- Two of these mesh in a toy, turning opposite ways with mirrored cranks, each working one wing. One shape must serve both.
- Datum: its own axis; y = 0 midway between two plywood plates, positive to the rear, mm.
- Plates: 2.5 thick, middles at y = ±4.75; bearing holes 6.2 in the rear one, 2.2 in the front one.
- Twin's axis: 30 away.
- A steel axle, 2 x 21 with a head, enters from the rear and runs in the front plate. A ring, pushed 4.4 on to its point, holds it there, 0.3 clear of that plate's front.
- A drive wheel, 5.5 long and centred on y = 0, must turn one of the pair: 49 mN m at stall.
- Link: 2.5 thick, middle at y = 21, on a 2 x 13 headed pin at 7 radius; up to 20 N.
- A fixed plate lies 18 below the axis, at y = 10 to 12.5.
- 82 rpm, dry; assembled by hand, pushes under 50 N; 60,000 a year.

Gear, bearing, coupling and crank all share this axis, and moulding makes them one piece. Acetal runs dry on plywood.

The 30 mm spacing gives 30 teeth of module 1, deep enough to stay in mesh despite loose wooden bearings. The tips reach 16 mm, 2 mm short of the fixed plate. The crank lies a quarter pitch off a tooth. With a crank on a tooth, two equal gears would meet tooth to tooth when mirrored.

To the front, an 8 mm shoulder stops against the rear plate with 0.3 mm of play. A 6 mm journal runs in the plate, and two flats 4.5 mm apart drive the wheel.

To the rear, a 5 mm boss reaches 9.15 mm out to the link. Its bore is blind, so the pin stops with 0.3 mm of play on each side of the link.

Both bores are 2.1 mm with three ribs that crush to grip the pins, at an estimated 40 N. Web 1.5 mm, rim 2.5 mm wide.

The model, in build123d:

```python
"""Crank gear. z = 0 is the rear face of its teeth, at y = 10.3 in the brief; z points to the front, against the brief's y."""

import math
from build123d import *

T = 2.5  # sheet thickness; 2.3 to 2.7 as delivered
LEAD_IN = 0.4  # chamfer on the hub's end
PLAY = 0.3  # on each side of a piece that turns
PIN_D = 2
LINK_PIN_L = 13
AXLE_L = 21
PIN_BORE, BORE_LEAD_IN = 2.1, 0.3
RIB_D = 1.9
RIB_W = 0.3
GEAR_RIB_L = 2.5
RING_DEPTH = 4.4  # a ring is pushed on until the pin meets its floor, which leaves the joint its end play
DRAFT, FIT_DRAFT = 1, 0.5  # degrees, on mouldings; the smaller one in bores and on faces that fit
ROOT_R = 0.4  # in their inside corners
LINK_Y = 21
MODULE, PRESSURE_ANGLE, TOOTH_THINNING = 1, 20, 0.1
CRANK_TEETH = 30
GEAR_FACE = 2.5
GEAR_WEB = 1.5
GEAR_RIM = 1.5
SHOULDER_D, JOURNAL_D, HUB_FLATS = 8, 6, 4.5
WHEEL_HUB_L = 5.5
THROW, CRANK_BOSS_D = 7, 5
PLATE_Y = 4.75
AXLE_RING_Y = -PLATE_Y - T / 2 - PLAY
GEAR_Y = AXLE_RING_Y - RING_DEPTH + AXLE_L  # rear face of the crank gears, where the axles' heads seat
SHOULDER_L = GEAR_Y - (PLATE_Y + T / 2 + PLAY)
JOURNAL_L = GEAR_Y - WHEEL_HUB_L / 2
HUB_L = JOURNAL_L + WHEEL_HUB_L
LINK_FRONT = LINK_Y - T / 2
CRANK_BOSS_L = LINK_FRONT - PLAY - GEAR_Y
CRANK_BORE_L = LINK_PIN_L - T - 2 * PLAY  # blind: the pin meets its floor, and leaves the link its end play
STANDING = (Align.CENTER, Align.CENTER, Align.MIN)


def polar(radius, degrees):
    return radius * math.cos(math.radians(degrees)), radius * math.sin(math.radians(degrees))


def pin_bore(depth, rib_l):
    """The room for a pin that enters at z = 0: a lead-in, a slip fit, and three crush ribs at the far end."""
    with BuildPart() as bore:
        Cylinder(PIN_BORE / 2, depth, align=STANDING)
        with BuildSketch(Plane.XY.offset(depth - rib_l)):
            Circle(PIN_BORE / 2)
        extrude(amount=rib_l - depth, taper=-FIT_DRAFT)
        Cone(PIN_BORE / 2 + BORE_LEAD_IN, PIN_BORE / 2, BORE_LEAD_IN, align=STANDING)
        with BuildSketch(Plane.XY.offset(depth)):
            with PolarLocations(PIN_D / 2, 3, start_angle=60):
                Rectangle(PIN_D / 2, RIB_W)
            Circle(RIB_D / 2, mode=Mode.SUBTRACT)
        extrude(amount=-rib_l, mode=Mode.SUBTRACT)
    return bore.part


def flatted(d, flats):
    """A circle with two flats."""
    Circle(d / 2)
    Rectangle(flats, d, mode=Mode.INTERSECT)


def drawn(strokes):
    """The face inside a closed chain of strokes: two points make a line, three an arc, more a spline."""
    with BuildSketch() as shape:
        with BuildLine():
            for points in strokes:
                {2: Line, 3: ThreePointArc}.get(len(points), Spline)(*points)
        make_face()
    face = shape.face()
    return face if face.normal_at().Z > 0 else -face


def toothed(teeth, first):
    """An involute gear's outline with round roots; its first tooth stands at that angle."""
    pitch_r, step = MODULE * teeth / 2, 360 / teeth
    base_r = pitch_r * math.cos(math.radians(PRESSURE_ANGLE))

    def involute(r):
        angle = math.acos(base_r / r)
        return math.degrees(math.tan(angle) - angle)

    def flank(middle, side):
        half = math.degrees((math.pi * MODULE / 2 - TOOTH_THINNING) / 2 / pitch_r) + involute(pitch_r)
        return [polar(r, middle + side * (half - involute(r))) for r in (base_r, pitch_r, pitch_r + MODULE)]

    strokes = []
    for k in range(teeth):
        middle = first + k * step
        rising, falling = flank(middle, -1), flank(middle, 1)[::-1]
        root = polar(pitch_r - 1.25 * MODULE, middle + step / 2)
        strokes += [rising, [rising[-1], falling[0]], falling, [falling[-1], root, flank(middle + step, -1)[0]]]
    return drawn(strokes)


def gear_blank(teeth, first, face):
    """Toothed rim and web; the flat side lies on z = 0."""
    with BuildPart() as gear:
        with BuildSketch():
            add(toothed(teeth, first))
        extrude(amount=face)
        with BuildSketch(Plane.XY.offset(face)):
            Circle(MODULE * (teeth / 2 - 1.25) - GEAR_RIM)
        extrude(amount=GEAR_WEB - face, taper=DRAFT, mode=Mode.SUBTRACT)
    return gear.part


def roots(gear):
    """The circles where rim, hub and bosses meet the web."""
    return [edge for edge in gear.edges().filter_by(GeomType.CIRCLE) if edge.is_closed and round(edge.arc_center.Z, 3) in (0, GEAR_WEB)]


def crank_bores():
    """Both enter from the rear: the axle's goes right through, the crank pin's is blind."""
    return [pin_bore(HUB_L, GEAR_RIB_L), Pos(THROW, 0, -CRANK_BOSS_L) * pin_bore(CRANK_BORE_L, GEAR_RIB_L)]


# the crank lies a quarter of a pitch off a tooth, so that two of these mesh with their cranks mirrored
with BuildPart() as gear:
    add(gear_blank(CRANK_TEETH, 90 / CRANK_TEETH, GEAR_FACE))
    with BuildSketch(Plane.XY.offset(GEAR_WEB)):
        Circle(SHOULDER_D / 2)
    extrude(amount=SHOULDER_L - GEAR_WEB, taper=DRAFT)
    Cylinder(JOURNAL_D / 2, JOURNAL_L, align=STANDING)
    with BuildSketch(Plane.XY.offset(JOURNAL_L)):
        flatted(JOURNAL_D, HUB_FLATS)
    extrude(amount=WHEEL_HUB_L, taper=FIT_DRAFT)
    chamfer(gear.faces().sort_by(Axis.Z)[-1].edges(), LEAD_IN)
    with BuildSketch(), Locations((THROW, 0)):  # the boss reaches out to the link
        Circle(CRANK_BOSS_D / 2)
    extrude(amount=-CRANK_BOSS_L, taper=DRAFT)
    fillet(roots(gear.part), ROOT_R)
    add(crank_bores(), mode=Mode.SUBTRACT)

result = gear.part
```
